In a UV detector, a lamp and a photomultiplier face each other across a metal block. Each needs a holder, and one shape should serve both.

- Block: M16 x 1 threaded hole on the beam's axis, in a wall that is 7.5 mm thick at the thinner side. Nothing may stick out on the inside.
- Lamp: 44 mm long; a 12 mm quartz bulb, then a 19 mm base that begins 24 mm from the tip.
- Photomultiplier: plain glass, 19 mm across, 49 mm long.
- Both must push in by hand, sit centred with nothing hard against the side of the glass, and stand out at least 5 mm to be pulled.
- The beam needs an opening of 8 mm; no daylight may get in round the glass.
- 600 a year.

Glass that must be centred, cushioned and sealed against light calls for rubber rings. Two O-rings of 19 x 1.5 mm sit in grooves 21.4 mm across, which squeezes the cord from 1.5 to 1.2 mm. The grooves start 33 and 39 mm from the block. With the lamp's tip on the floor, 7 mm out, its base begins at 31 mm, so both rings grip the base and never the bulb.

The bore is 19.2 mm across and 37 mm deep. The can is 44 mm long, so the lamp, on the floor, stands out 7 mm, and the photomultiplier 12 mm. A 7 mm floor with an 8 mm hole limits the beam.

The lamp, the shorter of the two, sets the floor's thickness. Pushed home onto a 4 mm floor, it would stand out only 4 mm, 1 mm less than the hand needs. A 6 mm floor would do for a flat tip, but a bulb domed over its full 12 mm dips 1.5 mm into the hole, which would leave 4.5 mm. On the 7 mm floor even that lamp stands out 5.5 mm.

The threaded end is 7 mm long, short of the 7.5 mm wall. The 26 mm body gives a shoulder to seat on and 2.3 mm of wall behind the grooves.

It is turned from 6061-T6 and anodised black, so that stray light dies inside.

The part in OpenSCAD (millimetres):

```openscad
// Optic can.

$fn = 96;
eps = 0.01;

can_d = 26;
can_l = 44;
can_bore = 19.2;
can_thread = 16;
can_stub = 7;
can_aperture = 8;
can_floor = 7;  // the floor stops the lamp while enough stands out to pull
can_grooves = [33, 39];  // two O-rings 19 x 1.5 hold the glass and keep daylight out
can_groove_d = 21.4;
can_groove_w = 2;
can_chamfer = 0.5;

// A threaded end below z = 0, with its chamfer and its relief: (radius, height) points.
function stub(d, pitch, length) =
    let (root = d / 2 - 0.7 * pitch, relief = 2 * pitch)
    [
        [0, -length],
        [root, -length],
        [d / 2, 0.7 * pitch - length],
        [d / 2, -relief],
        [root, -relief],
        [root, 0]
    ];

module body() {
    rotate_extrude()
        polygon(concat(stub(can_thread, 1, can_stub), [
            [can_d / 2 - can_chamfer, 0],
            [can_d / 2, can_chamfer],
            [can_d / 2, can_l - can_chamfer],
            [can_d / 2 - can_chamfer, can_l],
            [0, can_l]
        ]));
}

difference() {
    body();

    // bore, with a chamfered mouth
    translate([0, 0, can_floor])
        cylinder(d = can_bore, h = can_l - can_floor + eps);
    translate([0, 0, can_l - can_chamfer - eps])
        cylinder(r1 = can_bore / 2 - eps, r2 = can_bore / 2 + can_chamfer + eps, h = can_chamfer + 2 * eps);

    // aperture
    translate([0, 0, -can_stub - eps])
        cylinder(d = can_aperture, h = can_stub + can_floor + 2 * eps);

    // O-ring grooves
    for (z = can_grooves)
        translate([0, 0, z])
            cylinder(d = can_groove_d, h = can_groove_w);
}
```
